Spray tank for a drone: 50 litres of farm chemicals, level visible from outside. 300 a year.

Datum: outlet axis, at the height of the supporting tray's flat. x sideways, y aft, z up.
- Two frame rails run overhead at x = ±190, 30 mm wide, rising aft at 14°. Their undersides are at z = 423 where y = 0. Foam pads under them, 6 mm thick, are squeezed to 4 mm by the tank's roof.
- The battery's face is at y = −176; pumps start at y = 179.
- The tray, of 2 mm sheet, is flat for 180 mm across, then rises at 35° on both sides and ends at x = ±130. A window in its flat, 130 mm across and from y = −95 to 80, leaves room for the outlet. Round 16 mm hanger tubes run under the sheet and follow the same line at y = −120 and 105, and climb the sides with their inner faces at x = ±206.
- Filler: bought lid, thread 110 × 6 mm, sealing at (0, 65, 492).
- Outlet: a G1/2 boss welded on from below.
- Two 6 mm bleed hoses enter the rear wall at x = ±36, z = 418, each through a sealing grommet for a 10 mm hole.

At full thrust the liquid weighs 955 N. It must drain completely and not slide in its cradle.

Fifty litres in this space needs nearly all of it, so the tank copies its surroundings: 410 wide, 340 long, a roof parallel to the rails and a floor that follows the tray. It holds about 52 litres inside 3 mm walls.

I choose rotational moulding in natural HDPE. It makes a closed hollow body in one piece from a modest mould, resists farm chemicals and shows the level. It wants generous corners, so edges have a 25 mm radius.

Shallow beads across the walls and roof stiffen them against the liquid. In the floor, four ribs stand 1 mm from the hanger tubes and stop the tank sliding.

The floor's slopes end at a flat middle with a sump 12 mm deep for the outlet; a film stays on the flat until the aircraft is tilted. The filler's thread is moulded; afterwards the neck is milled open, and the 21 mm outlet and two 10 mm bleed holes are drilled.

The model, in CadQuery:

```python
"""Tank, in the aircraft's coordinates: the brief's datum lies at (0, 20, 120)."""

import math
import cadquery as cq

BOX_H = 60
SLOPE = 14
FRONT_PIN_Y = -332
FRONT_Z = 490
SHOULDER_Y = 17
SHEET = 2
TANK_W, TANK_Y0, TANK_Y1, TANK_Z0, TANK_KNEE, TANK_FLAT, TANK_R, TANK_WALL = 410, -148, 192, 120, 200, 180, 25, 3
PAD_GAP = 4
TANK_BEAD_Y = -62
RIB_R, RIB_SUNK, RIB_RUN = 14, 5, (50, 74, 120)  # up the floor's slope
NECK_D = 110
NECK_Y = 85
NECK_Z = 612
NECK_PITCH = 6
NECK_TURNS = 2
OUTLET_Y, OUTLET_D = 20, 21  # G1/2
SUMP_D = 120
SUMP_FLAT = 48
SUMP_H = 12
BLEED_HOLE = 10
BLEED_Z = 538
VOLUTE_X = -8
HANGER_YS = (-100, 125)
HANGER_D = 16
PUMP_X = 44
Y, Z = cq.Vector(0, 1, 0), cq.Vector(0, 0, 1)


def rail_z(y):
    """Height of the rails' centre line."""
    return FRONT_Z + (y - FRONT_PIN_Y - SHOULDER_Y) * math.tan(math.radians(SLOPE))


FLOOR_FALL = (TANK_KNEE - TANK_Z0) / (TANK_W / 2 - TANK_FLAT / 2)
RIB_OFF = math.sqrt((RIB_R + HANGER_D / 2 + 1) ** 2 - (RIB_SUNK + SHEET + HANGER_D / 2) ** 2)


def bent_inward(line, t):
    """The corners of line, moved by t to its left."""
    points = [cq.Vector(*p) for p in line]
    ways = [(b - a).normalized() for a, b in zip(points, points[1:])]
    pairs = [(ways[max(k - 1, 0)], ways[min(k, len(ways) - 1)]) for k in range(len(points))]
    return [(p + Z.cross(a + b) * (t / (1 + a.dot(b)))).toTuple()[:2] for p, (a, b) in zip(points, pairs)]


def rib_profile(wall):
    """Half of a floor rib's length section, its axis along y."""
    r, (low, full, high) = RIB_R - wall, RIB_RUN
    top = high - wall
    return (
        cq.Sketch()
        .polygon([(0, low), (RIB_SUNK - 1 - wall, low), (r, full), (r, top), (0, top), (0, low)])
        .vertices(cq.selectors.NearestToPointSelector((r, full, 0)))
        .fillet(12 - wall)
        .reset()
        .vertices(cq.selectors.NearestToPointSelector((r, top, 0)))
        .fillet(r - 1)
        .reset()
    )


def tank_body(wall=0):
    """The tank's outside; with wall, the room in it. Its roof follows the rails, its floor falls to a sump."""
    w, flat = TANK_W / 2, TANK_FLAT / 2
    slope = math.radians(SLOPE)
    drop = (BOX_H / 2 + PAD_GAP + wall) / math.cos(slope)
    section = bent_inward([(-w, 700), (-w, TANK_KNEE), (-flat, TANK_Z0), (flat, TANK_Z0), (w, TANK_KNEE), (w, 700)], wall)
    above_roof = (
        cq.Workplane(cq.Plane((0, 0, rail_z(0) - drop), (1, 0, 0), (0, -math.sin(slope), math.cos(slope))))
        .rect(1000, 1000)
        .extrude(400)
    )
    body = (
        cq.Workplane("XZ", origin=(0, TANK_Y0 + wall, 0))
        .polyline(section)
        .close()
        .extrude(TANK_Y0 - TANK_Y1 + 2 * wall)
        .cut(above_roof)
        .edges()
        .fillet(TANK_R - wall)
    )

    # beads stiffen the walls and the roof
    beads = [(y, z) for z in (290, 400) for y in (TANK_Y0 - 22, TANK_Y1 + 22)]
    beads.append((TANK_BEAD_Y, rail_z(TANK_BEAD_Y) - 11))
    body = body.cut(
        cq.Workplane("YZ", origin=(-TANK_W, 0, 0)).pushPoints(beads).circle(30 + wall).extrude(2 * TANK_W)
    )
    body = body.cut(
        cq.Workplane("XY", origin=(0, sum(HANGER_YS) / 2, TANK_Z0))
        .pushPoints([(-w - 23, 0), (w + 23, 0)])
        .circle(30 + wall)
        .extrude(NECK_Z)
    )

    profile = rib_profile(wall)
    for s in (-1, 1):
        up = cq.Vector(s, 0, FLOOR_FALL).normalized()
        for y in (HANGER_YS[0] + RIB_OFF, HANGER_YS[1] - RIB_OFF):  # ribs in the floor, between the hangers, keep the tank from sliding
            at = cq.Vector(s * flat, y, TANK_Z0) + up.cross(Y * s) * RIB_SUNK
            rib = (
                cq.Workplane(cq.Plane(at, Y, Y.cross(up)))
                .placeSketch(profile)
                .revolve(360, (0, 0, 0), (0, 1, 0))
            )
            body = body.union(rib)

    sump = cq.Solid.makeCone(
        (SUMP_D - wall / 3) / 2,
        (SUMP_FLAT - wall / 3) / 2,
        SUMP_H,
        cq.Vector(0, OUTLET_Y, TANK_Z0 + wall),
        cq.Vector(0, 0, -1),
    )
    neck = cq.Workplane("XY", origin=(0, NECK_Y, 500)).circle(NECK_D / 2 - wall).extrude(NECK_Z - 500 - wall)
    return (
        body.union(cq.Workplane(obj=sump))
        .union(neck)
        .edges(cq.selectors.NearestToPointSelector((0, NECK_Y, rail_z(NECK_Y) - drop)))
        .fillet(8 + wall)
    )


def neck_thread():
    """The turns of the neck's moulded thread, under z = 0."""
    r, start = NECK_D / 2, -(NECK_TURNS + 0.6) * NECK_PITCH
    turn = (
        cq.Workplane("XZ")
        .polyline([(r - 0.5, -1.9), (r + 1.8, -0.7), (r + 1.8, 0.7), (r - 0.5, 1.9)])
        .close()
        .sweep(cq.Wire.makeHelix(NECK_PITCH, NECK_PITCH / 2, r), isFrenet=True)
    )
    return [
        turn.rotate((0, 0, 0), (0, 0, 1), 180 * k).translate((0, 0, start + k * NECK_PITCH / 2))
        for k in range(2 * NECK_TURNS)
    ]


def tank_skin():
    skin = tank_body()
    for turn in neck_thread():
        skin = skin.union(turn.translate((0, NECK_Y, NECK_Z)))
    return skin


mouth = (
    cq.Workplane("XY", origin=(0, NECK_Y, NECK_Z))
    .circle(NECK_D / 2 - TANK_WALL)
    .extrude(-(TANK_WALL + 1))
)
outlet = (
    cq.Workplane("XY", origin=(0, OUTLET_Y, TANK_Z0 - SUMP_H))
    .circle(OUTLET_D / 2)
    .extrude(TANK_WALL + 2)
)
bleed_holes = (
    cq.Workplane("XZ", origin=(0, TANK_Y1, 0))
    .pushPoints([(s * (PUMP_X + VOLUTE_X), BLEED_Z) for s in (1, -1)])
    .circle(BLEED_HOLE / 2)
    .extrude(TANK_WALL + 2)
)

result = tank_skin().cut(tank_body(TANK_WALL)).cut(mouth).cut(outlet).cut(bleed_holes)
```
